Between each motor of a racing quadcopter and its hollow nylon pod goes a part that carries the motor. Origin on the motor's axis, x pointing away from the craft.

- Motor: 26 mm base, M3 threads 3 mm deep on a diagonal cross, 16 mm across at 45° and 19 mm at 135°. Screws are M3 x 5.
- Pod: a flat nylon roof that can be drilled and pocketed to suit. It is reached only from below, through a well up to 17 x 9 mm under the axis, its long side turned to suit.
- A seal for the three leads needs a 5.5 mm hole at x = -8.3.
- Loads: 10 N upward, 0.11 N m of torque, crash knocks, and a hot motor.
- Room: 30 mm across.
- 1,200 a year.

The motor's screws go in from below, where a closed pod gives no access. So the motor is screwed to a loose plate first, and the plate is then clamped to the pod.

The plate is 2 mm thick: an M3 x 5 screw then fills the motor's 3 mm thread and doesn't reach the coils. It is 27 mm across, so the whole motor base bears on it. Aluminium 5052 keeps its shape under a hot motor and spreads the clamp over the nylon.

Two 4.2 mm holes take clinched M3 standoffs, which locate the plate and receive screws from the well. They are 7.6 mm apart, to fit the well, on a line at 100°. That puts each almost equally far, 6.6 and 6.7 mm, from the nearest motor screws.

A flat part with round holes suits the laser; the standoffs' holes are drilled, as clinching needs a true bore.

The part in build123d (millimetres):

```python
"""Motor seat. z = 0 lies on the pod."""

from build123d import *

SEAT_T, SEAT_D, SEAT_HOLE = 2, 27, 3.2  # seat plate
POST_D = 4.2
POST_PITCH = 7.6
POST_TURN = 100
MOTOR_CROSS = (16, 19)  # four M3
LEAD_R = 8.3
LEAD_HOLE = 5.5
SIDES = (1, -1)
MOTOR_HOLES = [(Rot(0, 0, 45 + 90 * k) * Pos(MOTOR_CROSS[k % 2] / 2, 0, 0)).position for k in range(4)]
POSTS = [(Rot(0, 0, POST_TURN) * Pos(i * POST_PITCH / 2, 0, 0)).position for i in SIDES]

with BuildPart() as seat:
    with BuildSketch():
        Circle(SEAT_D / 2)
        for places, d in ((MOTOR_HOLES, SEAT_HOLE), (POSTS, POST_D), ([(-LEAD_R, 0)], LEAD_HOLE)):
            with Locations(*places):
                Circle(d / 2, mode=Mode.SUBTRACT)
    extrude(amount=SEAT_T)

result = seat.part
```
